- Outer bearing of a gear shaft, carried by nothing more than a hoist's sheet-steel gear cover.
- Depths are measured inward from the cover's outer face.
- Cover: soft steel 2.5 mm thick, with a reamed 32 mm hole whose outer edge is countersunk to about 33 mm. A flat nameplate lies on the outside, so nothing may stand proud.
- Shaft journal: 12.95 mm, from 0.6 to 8.5 mm deep, with a 0.6 mm chamfer at its outer end.
- Gear wheel on that shaft: outer face 6 mm deep, with a recess 26 mm across down to 8.5 mm. The bearing must also keep the wheel from sliding off.
- Load 4.6 kN across the shaft at about 8 rpm; grease at assembly only.
- It must not push out or fall in.
- 6,000 a year.

Slow turning, high load and a single greasing suit a plain bush of CuAl10 bronze, turned from bar. The 13 mm bore runs 8.1 mm deep and meets 6.9 mm of journal inward of its chamfer, so the pressure is 4,600 / (13 × 6.9) = 51 MPa.

The thin sheet is the weak partner. On the 1.9 mm of straight seat, 32 mm of diameter gives 4,600 / (32 × 1.9) = 76 MPa. The load also acts about 3 mm inward of the seat's middle and tries to tilt the bush, so a 38 mm flange, 2.5 mm thick, backs it against the cover.

The seat is 0.05 mm oversize for a press fit. The flange stops the bush going outward; its outer rim, spun into the countersink, stops it going inward and stays flush.

A 24 mm nose enters the wheel's recess and ends 0.4 mm from its floor. This gains bearing length and holds the wheel on.

The part in FreeCAD (millimetres):

```python
"""Cover bush. Pressed in up to its flange, and spun over into the cover's countersink.

Drawn as it sits in the cover: the rim is turned straight, at the seat's 32.05 mm, and spun out to 33.2 mm only after pressing in.
z runs outward along the shaft; the cover's outer face, the brief's depth 0, is at z = 90.5.
"""

import FreeCAD as App
import Part
from FreeCAD import Vector

PRESS = 0.05
WHEEL_Z = 72.5
WHEEL_W = 12
BUSH_BORE = 13
BUSH_FLANGE = 24
COVER_SEAT, COVER_FLANGE, STAKE = 32, 38, 0.6
GEAR_COVER_T = 2.5
DOME_TOP = 92.5
RECESS = 2
NAMEPLATE_Z = DOME_TOP - RECESS


def stepped(start, *steps):
    """The outline (r, z) of a shaft from its steps (diameter, end), with chamfered ends."""
    outline = []
    for diameter, end in steps:
        outline += [(diameter / 2, start), (diameter / 2, end)]
        start = end
    (r0, z0), *middle, (r1, z1) = outline
    return [(r0 - 0.6, z0), (r0, z0 + 0.6), *middle, (r1, z1 - 0.6), (r1 - 0.6, z1)]


WHEEL_HUB = WHEEL_W - 2.5
COVER_BUSH = stepped(WHEEL_Z + WHEEL_HUB + 0.4, (BUSH_FLANGE, WHEEL_Z + WHEEL_W + 1), (COVER_FLANGE, NAMEPLATE_Z - GEAR_COVER_T), (COVER_SEAT + PRESS, NAMEPLATE_Z))[:-2]
STAKED_RIM = [((COVER_SEAT + PRESS) / 2, NAMEPLATE_Z - STAKE), (COVER_SEAT / 2 + STAKE, NAMEPLATE_Z)]
outline = COVER_BUSH + STAKED_RIM
bore = BUSH_BORE

profile = [(bore / 2, outline[0][1]), *outline, (bore / 2, outline[-1][1])]
points = [Vector(r, 0, z) for r, z in profile]
face = Part.Face(Part.makePolygon(points + points[:1]))
piece = face.revolve(Vector(0, 0, 0), Vector(0, 0, 1), 360)

result = piece
Part.show(result)
```
